A motor's front ball bearing sits in the flange's hub and must not move along the shaft. This part holds its outer ring from behind.

Datum: the bearing's rear face, on the shaft's axis.
- Bearing 6201: 32 mm outside. Its inner ring, 18.4 mm across, turns and must stay free.
- The hub is 53 mm across and ends 0.2 mm short of the datum; the bearing may be 0.12 mm narrower than nominal.
- Three M4 screws come through the flange on a 45 mm circle, 120° apart, and reach 4.7 mm past the datum. They are turned from the front.
- The surrounding housing has a 60.5 mm bore; the windings begin 8 mm behind the datum.
- Load: the shaft pushes the bearing to the rear with at most 80 N, at up to about 120 °C.
- Quantity: 5,000 a year.

The screws are turned from the front, so the plate serves as its own nut. That sets the thickness: at 5 mm, the screws' 4.7 mm engage about six turns of M4 thread and do not stand out toward the windings. S355 gives a strong thread, where loose nuts would need holding.

The shape is a plain ring, blanked in one stroke of a compound die, then drilled and tapped in a jig and zinc-plated. The 27 mm bore presses only on the outer ring, over a band about 2 mm wide, and clears the turning inner ring by 4.3 mm a side. The outside is 53 mm like the hub, which leaves 2 mm of steel outside each thread and 3.75 mm to the housing.

The plate stays flat and needs no step. The bearing stands at least 0.08 mm proud of the hub, so the screws clamp the bearing and not the hub.

The model, in FreeCAD:

```python
"""Bearing keeper."""

import math

import FreeCAD as App
import Part
from FreeCAD import Vector

KEEPER_PCD, KEEPER_ANGLE = 45, 30
KEEPER_D, KEEPER_BORE, KEEPER_THICK = 53, 27, 5


def polar(r, angle):
    return Vector(r * math.cos(math.radians(angle)), r * math.sin(math.radians(angle)), 0)


def circle_of(pcd, count, start):
    return [polar(pcd / 2, start + 360 * k / count) for k in range(count)]


KEEPER_SCREWS = circle_of(KEEPER_PCD, 3, KEEPER_ANGLE)

keeper = Part.makeCylinder(KEEPER_D / 2, KEEPER_THICK)
bore = Part.makeCylinder(KEEPER_BORE / 2, KEEPER_THICK)
screws = [Part.makeCylinder(4 / 2, KEEPER_THICK, p) for p in KEEPER_SCREWS]
keeper = keeper.cut([bore] + screws)

result = keeper
Part.show(result)
```
